The floor ties together the lower end of a rolling tool cabinet's sheet-steel body. Datum: middle of the width, cabinet's front face, floor's top surface (x, y, z in mm).

- Side walls: inner faces at x = ±558.8. Front posts: inner edges at x = ±522, faces at y = 0.
- Back panel: front face at y = 477.6. The body's lower edge is at z = −44, and the gap between the posts must be closed down to it.
- Four slide uprights have lugs 40 × 1.2 that pass down through the floor at x = ±522.6, y = 90 and 390. They set the drawer slides' side space, which may grow by 0.3 at most.
- Two partitions have tabs 12 × 1.2 at x = 101.8 and 126.2, y = 30 and 460. They bring down 2,500 N, onto two beams under the floor at y = 55 and 425.
- Two caster channels, 118 wide, go up from below and are welded in at x = ±440.8 to ±558.8, from y = 4.5 back. The two beams end at them.
- Caster plates go up from below against the channels at x = ±445 to ±551, from y = 5 back.
- Indoor workshop; 3,000 a year.

This piece locates its neighbours as much as it carries them, so it is one folded panel of 1.21 mm DC01 steel. At 3,000 a year it is laser-cut, which also places the slots accurately, then folded and powder-coated with the body.

The front flange is 44 mm deep and forms the visible sill between the posts. The rear flange is equally deep and laps the back panel. The side flanges are 14 mm, enough for a row of spot welds to the walls.

Slots 1.46 mm wide take the 1.21 mm lugs and tabs. That leaves 0.25 mm of play, inside the 0.3 mm that the slides allow. Their lengths, 41.5 and 13.5 mm, leave 1.5 mm for easy entry.

A 14 mm return stiffens the sill's lower edge. It stops at x = ±437, 3.5 mm short of the caster channels, because further out it would block them and then the caster plates, which start 4.5 and 5 mm behind the front face. The partitions' load goes into the beams, so the sheet itself can stay thin.

The model, in CadQuery:

```python
"""Floor."""

import cadquery as cq

BODY_T = 1.21
FLANGE, RELIEF = 14, 3.5  # spot-weld laps, and how far they stop short of a corner
TAB_W = 12
LUG_W = 40  # at each end of an upright
TAB_SLOT, LUG_SLOT = [(BODY_T + 0.25, width + 1.5) for width in (TAB_W, LUG_W)]
WIDTH = 1120
DEPTH = 480
POST = 38
SILL = 44
MULLION = 28
MULLION_X = 114
OPENING_X = WIDTH / 2 - POST
INSIDE_X = WIDTH / 2 - BODY_T
BACK_Y = DEPTH - 2 * BODY_T
UPRIGHT_INSET = 90
UPRIGHT_YS = UPRIGHT_INSET, DEPTH - UPRIGHT_INSET
PARTITION_XS = [MULLION_X + side * (MULLION / 2 - 1.5 * BODY_T) for side in (-1, 1)]
TAB_YS = (30, 460)
CHANNEL_W = 118
BEAM_X = INSIDE_X - CHANNEL_W


def tab_slots(xs, ys, slot):
    return cq.Workplane("XY").pushPoints([(x, y) for x in xs for y in ys]).rect(*slot).extrude(-BODY_T)


def pan(face, side_end, slot):
    """A panel with slots for the uprights' ends and its flanges down; the front one, between the posts, has a return."""
    start = FLANGE + 0.5
    front_and_back = (
        cq.Workplane("XY", origin=(0, 0, -face))
        .box(2 * OPENING_X, BACK_Y, face, centered=(True, False, False))
        .edges("|X and (>Z or <Y)")
        .fillet(2 * BODY_T)
        .faces("<X or >X")
        .shell(-BODY_T)
    )
    underside = cq.Workplane("XY", origin=(0, FLANGE, -face)).box(
        2 * OPENING_X, BACK_Y - BODY_T - FLANGE, BODY_T, centered=(True, False, False)
    )
    sides = (
        cq.Workplane("XY", origin=(0, start, -FLANGE))
        .box(2 * INSIDE_X, side_end - start, FLANGE, centered=(True, False, False))
        .edges("|Y and >Z")
        .fillet(2 * BODY_T)
        .faces("<Y or >Y or <Z")
        .shell(-BODY_T)
    )
    slots = tab_slots((-OPENING_X - BODY_T / 2, OPENING_X + BODY_T / 2), UPRIGHT_YS, slot)
    return front_and_back.cut(underside).union(sides).cut(slots)


floor = pan(SILL, BACK_Y - RELIEF, LUG_SLOT).cut(tab_slots(PARTITION_XS, TAB_YS, TAB_SLOT))

# the return stops short of the casters
return_end = BEAM_X - RELIEF
return_x = (return_end + OPENING_X) / 2
caster_gaps = (
    cq.Workplane("XY", origin=(0, (RELIEF + FLANGE) / 2, -SILL))
    .pushPoints([(-return_x, 0), (return_x, 0)])
    .rect(OPENING_X - return_end, FLANGE - RELIEF)
    .extrude(BODY_T)
)

result = floor.cut(caster_gaps)
```
